The upper housing half of an optical module must shed its heat and frame two SC ports. Sizes in mm: x back from the flange's rear face, y from the centreline, z up from the seam.

- Heat: 4 W in all; air at 2 m/s crosses along y. A 15 x 15 chip (2 W) is centred at x = 46, top at z = -1.55, under a soft pad 1.5 thick.
- Room behind the flange: 36 wide, 6.75 above the seam.
- Ports: y = ±6.35, mouths 9.05 x 7.45, key slots 2.1 wide up to z = 4.63.
- Board: top at z = -3.15, to be held down near y = ±13.85; tip at x = 75.2.
- A sleeve slides on the nose, 25.4 x 10.6, ending at x = -13.8.
- Latch arms at y = 13.7 to 17 slide 5 forward; their lugs, inward to y = 12.2, start at x = 4.7 and stop here with 50 N each.
- Four M1.6 x 10 screws: x = 17, 66.8; y = ±14.6; 4.8 of thread below the seam.
- Held between this half and the cover below: an SC clip, its plate 22.2 wide and 9.2 high at x = 0.8 to 1.9; two optics on the port axes, with 5 x 1 rings on their necks at x = 4.5; a return spring 2.8 across in each arm, seated here at x = 4.7.
- Conductive seals: a 0.6 bead along each side of the seam; a strip 1.5 thick and 25 wide on the board at x = 66.65.
- Conductive; at most two side cores.
- Yearly need: 100,000.

Heat, shielding and fine detail in one piece suit die-cast zinc with nickel plating. Ten gaps, 2.7 mm wide at 5 mm pitch, run along the airflow. They reach down to z = 2.1, which leaves 1.2 mm over the board's room.

A pedestal comes down to z = -0.4 and squeezes the pad from 1.5 to 1.15 mm. Without it the pad would have to fill 2.45 mm and would pass heat half as well.

The port frame is closed all round for 2.2 mm, so the seam does not split the mouths. This takes the die's only side core.

Skirts reach down to the board's edges and end in four small ribs that overlap it by 0.04 mm. They crush on closing and so take up some of the casting's tolerance. Steps at x = -0.3 stop the arms' lugs after 5 mm. The screw heads seat at z = 5.2, below the fin tips. The roof ends at x = 77.2, past the board's tip.

The part in CadQuery (millimetres):

```python
"""Finned body."""

import math

import cadquery as cq

HALF_W, HALF_H = 18, 6.75  # X2 module
COVER_END, ROOF_END = 68.4, 77.2
FLANGE_T, FLANGE_HALF_W, FLANGE_HALF_H, FLANGE_R = 1.3, 20.3, 9.2, 1.2
BODY_R = 1.5
LEAD_IN_L, LEAD_IN_H = 1.6, 0.6
LEAD_IN_Y = 16.3  # beyond it the roof ends square, so that the X2 rail stops a module that is upside down
GAP_X, GAP_W, FIN_PITCH, GAPS, FIN_ROOT = 26.5, 2.7, 5, 10, 2.1
SCREW_XS = (17, 66.8)
SCREW_Y = 14.6
SCREW_HOLE, HEAD_ROOM, HEAD_Z = 1.8, 3.7, 5.2  # the heads lie on the fin side
DRAFT, CORE_DRAFT, FACE_DRAFT = 1, 2, 0.5
WALL, WALL_Y, SKIRT_Y, CEILING = 1.2, 15.6, 13.4, 0.9
FLOOR = HALF_H - WALL
ROOM_X, BAY_X, WIDE_X, REAR_X = 6, 12.6, 19.5, 64.9  # optics room, board bay, its full width, rear wall
ROOM_Y = 9.4
BAY_Y = 11.2
EXIT_Y = 12.9
BEAD_OFFSET = 0.5
GROOVE_W = 1.2
GROOVE_DEPTH = 0.45
NOSE_X, NOSE_HALF_W, NOSE_HALF_H, NOSE_R, FRAME_X = -13.8, 12.7, 5.3, 0.8, -11.6
PORT_Y, PORT_W, PORT_H, PORT_LEAD = 6.35, 9.05, 7.45, 0.3
KEY_W, KEY_H, KEY_END = 2.1, 0.9, -4.5
FERRULE_STOP = -1
HOOK_X = FERRULE_STOP - 6.85
HOOK_TIP = -10.2
HOOK_SPAN = 7.4
HOOK_T = 1.05
EAR_H = 5.2
CLIP_X, CLIP_T, CLIP_HALF_W, CLIP_HALF_H = 0.8, 1.1, PORT_Y + HOOK_SPAN / 2 + HOOK_T, 4.6
COLLAR_D = 6.6
COLLAR_T = 1
NECK_D = 5
RING_X = 4.5
RING_GROOVE_D = 6.6
RING_GROOVE_W = 1.4
BOARD_T = 1
BOARD_Z = -4.15
BOARD_TOP = BOARD_Z + BOARD_T
CRUSH_XS, CRUSH_Y, CRUSH_H, CRUSH_BITE = (22.5, 62), 13.85, 0.2, 0.04  # four crush ribs clamp it on its ledges
CHIP_X = 46
CHIP_W = 15
CHIP_H = 1.6
SHEET_T = 1.5
SQUEEZE = 0.35
STROKE = 5
PLAY = 0.1
ARM_END = 14.5
ARM_IN = 13.7
ARM_BACK = 17
GATE_ROOM = 0.6  # behind the arm's plate, for what is left of its gate
DECK_T = 1.1
PLATE_T = 1.4
LUG_X = 4.7
LUG_END = 9
LUG_Y = 12.2
RETURN_D = 2.8
RETURN_X, RETURN_Y, RETURN_Z = 4.7, ARM_IN + PLATE_T / 2, DECK_T + RETURN_D / 2
SIDES = (1, -1)
SCREWS = [(x, side * SCREW_Y) for x in SCREW_XS for side in SIDES]


def patch(x0, x1, y0, y1):
    return [(x0, y0), (x1, y0), (x1, y1), (x0, y1)]


def stepped(*steps):
    """An outline symmetric about the x axis, from runs of (x0, x1, half width)."""
    half = [(x, y) for x0, x1, y in steps for x in (x0, x1)]
    return [(x, -y) for x, y in half] + half[::-1]


def from_plane(part, z0, z1):
    return (part if z1 > z0 else part.mirror("XY")).translate((0, 0, z0))


def tapered(outline, height, angle):
    """A prism up from XY on a counterclockwise outline, with sharp corners and all sides leaning inwards."""
    inset = height * math.tan(math.radians(angle))
    near = [(x, y, 0) for x, y in outline]
    far = []
    for (x0, y0), (x, y), (x1, y1) in zip(outline[-1:] + outline[:-1], outline, outline[1:] + outline[:1]):
        a, b = cq.Vector(x - x0, y - y0, 0).normalized(), cq.Vector(x1 - x, y1 - y, 0).normalized()
        shift = inset / (1 + a.dot(b))
        far.append((x - shift * (a.y + b.y), y + shift * (a.x + b.x), height))
    sides = [[near[i - 1], near[i], far[i], far[i - 1]] for i in range(len(near))]
    faces = [cq.Face.makeFromWires(cq.Wire.makePolygon(loop, close=True)) for loop in [near, far, *sides]]
    return cq.Workplane(obj=cq.Solid.makeSolid(cq.Shell.makeShell(faces)))


def drafted(outline, z0, z1, r=0.5, edge=0, angle=CORE_DRAFT):
    """A pocket or pad that narrows from z0 to z1, with corners r and its far edge rounded."""
    form = tapered(outline, abs(z1 - z0), angle)
    if r:
        form = form.edges("not #Z").fillet(r)
    if edge:
        form = form.faces(">Z").edges().fillet(edge)
    return from_plane(form, z0, z1)


def bar(x0, x1, half_w, z, r, angle=DRAFT):
    """Half of an outside form, from the seam to z, with its two long edges rounded."""
    form = tapered(stepped((x0, x1, half_w)), abs(z), angle).faces(">Z").edges("|X").fillet(r)
    return from_plane(form, 0, z)


def pair(form):
    return form.mirror("XZ", union=True)


def chip_outline():
    return stepped((CHIP_X - CHIP_W / 2, CHIP_X + CHIP_W / 2, CHIP_W / 2))


def seam_band(width, thickness):
    # Follows the wall between the electronics and the latch, and on along the side
    room, bay, wall = (y + BEAD_OFFSET for y in (ROOM_Y, BAY_Y, WALL_Y))
    front, wide = BAY_X - BEAD_OFFSET, WIDE_X - BEAD_OFFSET
    r = 0.8
    return (
        cq.Workplane("XY")
        .moveTo(ROOM_X + 0.3, room)
        .lineTo(front - r, room)
        .tangentArcPoint((r, r))
        .lineTo(front, bay - r)
        .tangentArcPoint((r, r))
        .lineTo(wide - r, bay)
        .tangentArcPoint((r, r))
        .lineTo(wide, wall - r)
        .tangentArcPoint((r, r))
        .lineTo(REAR_X, wall)
        .offset2D(width / 2)
        .extrude(thickness)
    )


def shared_pockets(way):
    # In both castings: ports, hook reliefs, clip groove and cradles
    port, swing, back = PORT_W / 2 + 0.07, HOOK_SPAN / 2 + HOOK_T + 0.85, CLIP_X + CLIP_T + PLAY
    relief = [(HOOK_TIP - 0.6, PORT_Y - swing), (CLIP_X + 1, PORT_Y - swing), (CLIP_X + 1, CLIP_HALF_W),
              (HOOK_X + 1, PORT_Y + swing), (HOOK_TIP - 0.6, PORT_Y + swing)]
    groove = stepped((CLIP_X - 0.05, back, CLIP_HALF_W + PLAY), (back, back + COLLAR_T + 0.05, PORT_Y + COLLAR_D / 2 + 0.3))
    cradle = (
        cq.Workplane("YZ", origin=(RING_X, 0, 0))
        .moveTo(PORT_Y, 0)
        .circle(NECK_D / 2 + 0.05)
        .extrude((ROOM_X - CLIP_X - CLIP_T) / 2, both=True)
        .moveTo(PORT_Y, 0)
        .circle(RING_GROOVE_D / 2)
        .extrude(RING_GROOVE_W / 2, both=True)
    )
    return [
        pair(drafted(patch(FRAME_X - 0.2, CLIP_X + 1, PORT_Y - port, PORT_Y + port), 0, way * PORT_H / 2, r=0, angle=DRAFT)),
        pair(drafted(relief, 0, way * (EAR_H / 2 + 0.2), r=0.3, angle=DRAFT)),
        drafted(groove, 0, way * (CLIP_HALF_H + PLAY), r=0.4, edge=0.3, angle=DRAFT),
        pair(cradle),
    ]


def body_outside():
    outside = bar(-FLANGE_T / 2, ROOF_END, HALF_W, HALF_H, BODY_R)
    gap = drafted(stepped((-GAP_W / 2, GAP_W / 2, HALF_W + 2)), HALF_H, FIN_ROOT, r=0.8, edge=0.4)
    for n in range(GAPS):
        outside = outside.cut(gap.translate((GAP_X + n * FIN_PITCH, 0, 0)))
    # screw seats: notches at the front, and bosses between the fins at the rear
    front, rear, room = *SCREW_XS, HEAD_ROOM / 2
    outside = outside.cut(pair(drafted(patch(front - room, front + room, SCREW_Y - room, HALF_W + 3), HALF_H, HEAD_Z, r=1.6)))
    outside = outside.union(pair(drafted(patch(rear - 2.1, rear + 2.1, SCREW_Y - 2.1, SCREW_Y + 2.1), FIN_ROOT, HEAD_Z, r=1)))
    seat = cq.Workplane(obj=cq.Solid.makeCone(room, room + PLAY, HALF_H - HEAD_Z))
    for side in SIDES:
        outside = outside.cut(seat.translate((rear, side * SCREW_Y, HEAD_Z)))
    outside = outside.union(bar(-FLANGE_T, 0, FLANGE_HALF_W, FLANGE_HALF_H, FLANGE_R, FACE_DRAFT))
    return outside.union(bar(NOSE_X, -FLANGE_T / 2, NOSE_HALF_W, NOSE_HALF_H, NOSE_R))


def port_mouths():
    depth, key_top = FRAME_X - NOSE_X + 0.3, PORT_H / 2 + KEY_H
    ports = [(PORT_Y, 0), (-PORT_Y, 0)]
    return (
        cq.Workplane("YZ", origin=(NOSE_X, 0, 0))
        .pushPoints(ports)
        .rect(PORT_W, PORT_H)
        .extrude(depth)
        .pushPoints([(y, key_top / 2) for y, _ in ports])
        .rect(KEY_W, key_top)
        .extrude(depth)
        .pushPoints(ports)
        .rect(PORT_W + 2 * PORT_LEAD, PORT_H + 2 * PORT_LEAD)
        .extrude(PORT_LEAD, taper=45)
    )


def arm_channel():
    # Its front step meets the lug and ends the stroke; the steps beside the plate's slot seat the return spring, behind a lead-in
    inner, outer, end, top = ARM_IN - 0.15, ARM_BACK + PLAY, ARM_END + 0.2, RETURN_Z + RETURN_D / 2 + 0.15
    step, roof, coil_room = LUG_X - STROKE, DECK_T + 0.15, RETURN_D / 2 + 0.15
    deck = [(-FLANGE_T - 1, inner), (step, inner), (step, LUG_Y - 0.3), (LUG_END + 0.3, LUG_Y - 0.3), (LUG_END + 0.3, inner),
            (end, inner), (end, outer), (-FLANGE_T - 1, outer)]
    lead_in = (
        cq.Workplane("XZ", origin=(0, RETURN_Y, 0))
        .polyline([(RETURN_X - 0.6, roof), (RETURN_X + 0.3, roof), (RETURN_X + 0.3, roof + 0.9)])
        .close()
        .extrude(RETURN_D / 2, both=True)
    )
    return (
        drafted(deck, 0, roof, r=0.2, angle=DRAFT)
        .union(drafted(patch(-FLANGE_T - 1, end, inner, 2 * RETURN_Y - inner), 0, top, r=0.2, angle=DRAFT))
        .union(drafted(patch(RETURN_X - 0.06, ARM_END + GATE_ROOM, RETURN_Y - coil_room, RETURN_Y + coil_room), 0, top, r=0.2, angle=DRAFT))
        .union(lead_in)
    )


key, skirt_end = KEY_W / 2 + 0.07, BOARD_TOP + CRUSH_H
body = body_outside()
for pocket in shared_pockets(1):
    body = body.cut(pocket)
body = body.cut(pair(drafted(patch(FRAME_X - 0.2, KEY_END, PORT_Y - key, PORT_Y + key), 0, PORT_H / 2 + KEY_H, r=0, angle=DRAFT)))
body = body.union(bar(NOSE_X, FRAME_X, NOSE_HALF_W, -NOSE_HALF_H, NOSE_R))  # the port frame is in one piece
body = body.cut(port_mouths())
body = body.cut(  # lead-in over the host's shield
    cq.Workplane("XZ")
    .polyline([(ROOF_END - LEAD_IN_L, 0), (ROOF_END, 0), (ROOF_END, LEAD_IN_H)])
    .close()
    .extrude(LEAD_IN_Y, both=True)
)
# rooms over the optics and the board, arm channels, and the rebates of the seam gaskets
room = stepped((ROOM_X, BAY_X, ROOM_Y), (BAY_X, WIDE_X + 0.5, BAY_Y), (WIDE_X + 0.5, GAP_X - 3, SKIRT_Y))
body = body.cut(drafted(room, 0, FLOOR - 0.3, r=0.7, edge=0.4))
body = body.cut(drafted(stepped((WIDE_X + 2, REAR_X, SKIRT_Y)), 0, CEILING, r=0.7, edge=0.4))
body = body.cut(pair(arm_channel()))
rebate = stepped((ROOM_X, BAY_X - BEAD_OFFSET, ROOM_Y + BEAD_OFFSET), (BAY_X - BEAD_OFFSET, WIDE_X - BEAD_OFFSET, BAY_Y + BEAD_OFFSET),
                 (WIDE_X - BEAD_OFFSET, WIDE_X + 2, SKIRT_Y))
body = body.cut(drafted(rebate, 0, GROOVE_DEPTH, r=0, angle=0))
body = body.cut(pair(seam_band(GROOVE_W, GROOVE_DEPTH)))
# skirts that nest in the cover, their crush ribs, the tongue for the board seal, and the heat pedestal
body = body.union(pair(drafted(patch(WIDE_X + 0.5, REAR_X - 0.15, SKIRT_Y, WALL_Y - PLAY), 0, skirt_end, r=0.6)))
for x in CRUSH_XS:
    rib = patch(x - 0.6, x + 0.6, CRUSH_Y - 0.25, CRUSH_Y + 0.25)
    body = body.union(pair(drafted(rib, skirt_end, BOARD_TOP - CRUSH_BITE, r=0, angle=30)))
body = body.union(drafted(stepped((REAR_X, COVER_END, EXIT_Y - PLAY)), 0, BOARD_TOP + SHEET_T - SQUEEZE, r=0.4))
body = body.union(drafted(chip_outline(), CEILING, BOARD_TOP + CHIP_H + SHEET_T - SQUEEZE, r=1, angle=10))
screw_core = cq.Workplane(obj=cq.Solid.makeCone(SCREW_HOLE / 2 + 0.15, SCREW_HOLE / 2, HEAD_Z))
for x, y in SCREWS:  # cored
    body = body.cut(screw_core.translate((x, y, 0)))

result = body
```
